In the arm of a laboratory pH meter, this part is both the pivot between a link and the elbow and the tie by which a hand knob squeezes them together.

Distances run from the outer face of the link's first cheek.
- That cheek is 2.4 mm thick, with a 4.00 mm reamed hole. Round the hole, a rim that stands on the outer face forms a hexagonal pocket, 7.2 mm across flats and 2.8 mm deep.
- The elbow turns on the part in 4.00 mm reamed holes, with at most 0.03 mm of play.
- The second cheek ends at 19 mm. A washer and a spring washer follow, then the knob's M4 thread from 20.45 mm. The knob is closed at 26.45 mm.
- The part may neither turn with the knob nor fall out when the knob is off.
- The knob may be tightened with 350 N mm.
- Water, 70% ethanol, 5 to 60 °C.
- We need 10,000 a year.

One piece has to be an accurate pivot, a fixed stud and a screw. At 10,000 a year, cold heading forms it from stainless wire with almost no waste.

- **Head:** a hexagon 7 mm across flats and 2.8 mm high fills the pocket, so the knob can't turn the bolt.
- **Knurl:** 4.05 mm across and 2.4 mm long. It bites into the first cheek's 4.00 mm hole and keeps the bolt in when the knob is off.
- **Shank:** ground to 3.97 mm as far as 19 mm, which gives the elbow its 0.03 mm of play.
- **Thread:** M4, rolled on a 3.55 mm blank, which is the thread's pitch diameter. A plain neck of 0.7 mm lies before it.

The bolt ends at 25 mm. That puts 4.55 mm of thread in the knob and stays 1.45 mm short of its closed end.

At 350 N mm the knob pulls with about 350 / (0.2 x 4) = 440 N. On the thread's 8.8 mm² that is 50 MPa.

The part in CadQuery (millimetres):

```python
"""Bolt. z = 0 is the outer face of the link's first cheek: the head lies above it, and the brief's distances run down from it."""

import math

import cadquery as cq

KNOB_SEAT = 9.5
PIN = 4
PLAY = 0.03
KNURL, BOLT, BOLT_HEAD, BOLT_NECK = (4.05, 2.4), 25, (7, 2.8), (3.55, 0.7)

shank = 2 * KNOB_SEAT
corner = BOLT_HEAD[0] / 2 / math.cos(math.pi / 6)
hexagon = [
    (corner * math.cos(math.radians(a)), corner * math.sin(math.radians(a)))
    for a in range(0, 360, 60)
]

# a knurl that keeps it in the link, a ground shank for the elbow, an M4 thread for the knob
bolt = (
    cq.Workplane("XY")
    .polyline(hexagon).close()
    .extrude(BOLT_HEAD[1])
    .faces("<Z").workplane()
    .circle(KNURL[0] / 2)
    .extrude(KNURL[1])
    .faces("<Z").workplane()
    .circle((PIN - PLAY) / 2)
    .extrude(shank - KNURL[1])
    .faces("<Z").workplane()
    .circle(BOLT_NECK[0] / 2)
    .extrude(BOLT_NECK[1])
    .faces("<Z").workplane()
    .circle(PIN / 2)
    .extrude(BOLT - shank - BOLT_NECK[1])
)

result = bolt
```
